Inside a fan's plastic hub, this piece carries a four-pole ring magnet, 27.9 mm in diameter and 15 mm long, and closes its magnetic circuit while turning at 12,400 rpm. From its open end, the magnet starts flush, and the hub's seat is 18.5 mm up; the hub grips a 30 mm diameter and offers five 2 mm studs at 8 mm radius, with five 3.4 mm air vents at 6.2 mm radius midway between them. It is pressed on a 3.1 mm shaft seat, a 4.2 mm spring pushes on the inside of its end with 3.4 N, and each pole sends about 53 µWb, half of it each way round; we need 200,000 a year.

The magnet needs iron behind it and something strong around it, and a drawn steel cup gives both. Half a pole's flux, 26.5 µWb, through 1 mm of wall over about 15.5 mm of straight length is 1.7 T, which low-carbon steel still carries. So the sheet is 1 mm DC01.

Outside it is 30 mm for the hub's grip, which leaves a 28 mm bore for the magnet and its glue. The inner corner radius is 2 mm, gentle enough to draw, and still leaves 15.5 mm of straight bore for the 15 mm magnet.

The end has a 3.07 mm hole, reamed after piercing because its 0.03 mm press on the shaft centres the rotor. Five 2.2 mm holes clear the studs, and five 3.4 mm holes continue the vents. A flat ring round the centre hole is left for the spring.

Blanking, drawing and piercing suit the volume; zinc plating keeps rust off.

The model, in FreeCAD:

```python
"""Rotor cup."""

import math

import FreeCAD as App
import Part
from FreeCAD import Vector

BLADES = 5
VENT_R = 6.2
VENT_D = 3.4
CUP_D, CUP_T, CUP_Z, CUP_R, CUP_HOLE = 30, 1, (11, 29.5), 2, 3.07
STUD_R = 8
STUD_HOLE = 2.2


def rounded_cylinder(radius, height, fillet):
    """Cylinder standing on z = 0 with its top edge rounded."""
    body = Part.makeCylinder(radius, height)
    top = [e for e in body.Edges if abs(e.CenterOfMass.z - height) < 1e-6]
    return body.makeFillet(fillet, top)


def polar_holes(radius, start, diameter):
    """One drill through the cup per blade, the first at the start angle."""
    drills = []
    for i in range(BLADES):
        angle = math.radians(start + i * 360 / BLADES)
        pos = Vector(radius * math.cos(angle), radius * math.sin(angle), 0)
        drills.append(Part.makeCylinder(diameter / 2, height + 1, pos))
    return drills


height = CUP_Z[1] - CUP_Z[0]

cup = rounded_cylinder(CUP_D / 2, height, CUP_R + CUP_T).cut(
    rounded_cylinder(CUP_D / 2 - CUP_T, height - CUP_T, CUP_R)
)

# pressed on the shaft's seat, which centres it
holes = [Part.makeCylinder(CUP_HOLE / 2, height + 1)]
holes += polar_holes(VENT_R, 180 / BLADES, VENT_D)
holes += polar_holes(STUD_R, 0, STUD_HOLE)
cup = cup.cut(holes)

result = cup
Part.show(result)
```
